On a vehicle's nose a satellite antenna stands on a short post. Between the post's foot and the thin metal cover below, a conductive plate is wanted as a ground plane and a firm seat.

With the antenna's axis as origin:

- The foot is a disc 76 mm across, held by two M6 screws at (0, ±27). These pass through the plate into threads in the cover.
- The cover, 3 mm thick, has two more M6 threads at (±60, 0), to hold the plate while the antenna is off.
- Antenna and post weigh about 0.6 kg, centred some 100 mm up. Allow 2 g.
- Both faces must lie flat, and the lower one must make electrical contact with the cover.
- Dry weather. Two a year.

The plate has to conduct, lie flat and spread a small tilting load: 0.6 kg x 2 g x 0.1 m is about 1.2 N m. Bare 5052-H32 does this and matches a metal cover. At 4.76 mm it is thicker than the cover, so it stiffens the spot where the foot would otherwise flex the sheet.

The size follows from the disc and the outer screws. A width of 90 mm leaves 7 mm beside the foot on each side. A length of 146 mm leaves 13 mm from the outer screws' centres to the edge, and their heads stay well clear of the disc.

Four 6.6 mm holes are cut by laser in the same pass as the outline, whose corners are rounded by 5 mm. Nothing is bent or tapped, as all threads are in the cover.

The model, in FreeCAD:

```python
"""Antenna plate. The ground plane under the front antenna."""

import FreeCAD as App
import Part
from FreeCAD import Vector

PLATE = 4.76
CLEAR = {3: 3.4, 4: 4.5, 5: 5.5, 6: 6.6, 8: 9, 10: 11, 12: 13.5}
SIDES = (-1, 1)
ANTENNA_SCREW_Y = 27
GROUND_PLANE, GROUND_PLANE_SCREWS = (146, 90), [(s * 60, 0) for s in SIDES]


def holes(d, points):
    """Round holes through the plate."""
    return [Part.makeCylinder(d / 2, PLATE + 2, Vector(x, y, -1)) for x, y in points]


ANTENNA_SCREWS = [(0, s * ANTENNA_SCREW_Y) for s in SIDES]

length, width = GROUND_PLANE
plate = Part.makeBox(length, width, PLATE, Vector(-length / 2, -width / 2, 0))
corners = [e for e in plate.Edges if abs(e.CenterOfMass.z - PLATE / 2) < 1e-6]
plate = plate.makeFillet(5, corners)
plate = plate.cut(holes(CLEAR[6], ANTENNA_SCREWS + GROUND_PLANE_SCREWS))

result = plate
Part.show(result)
```
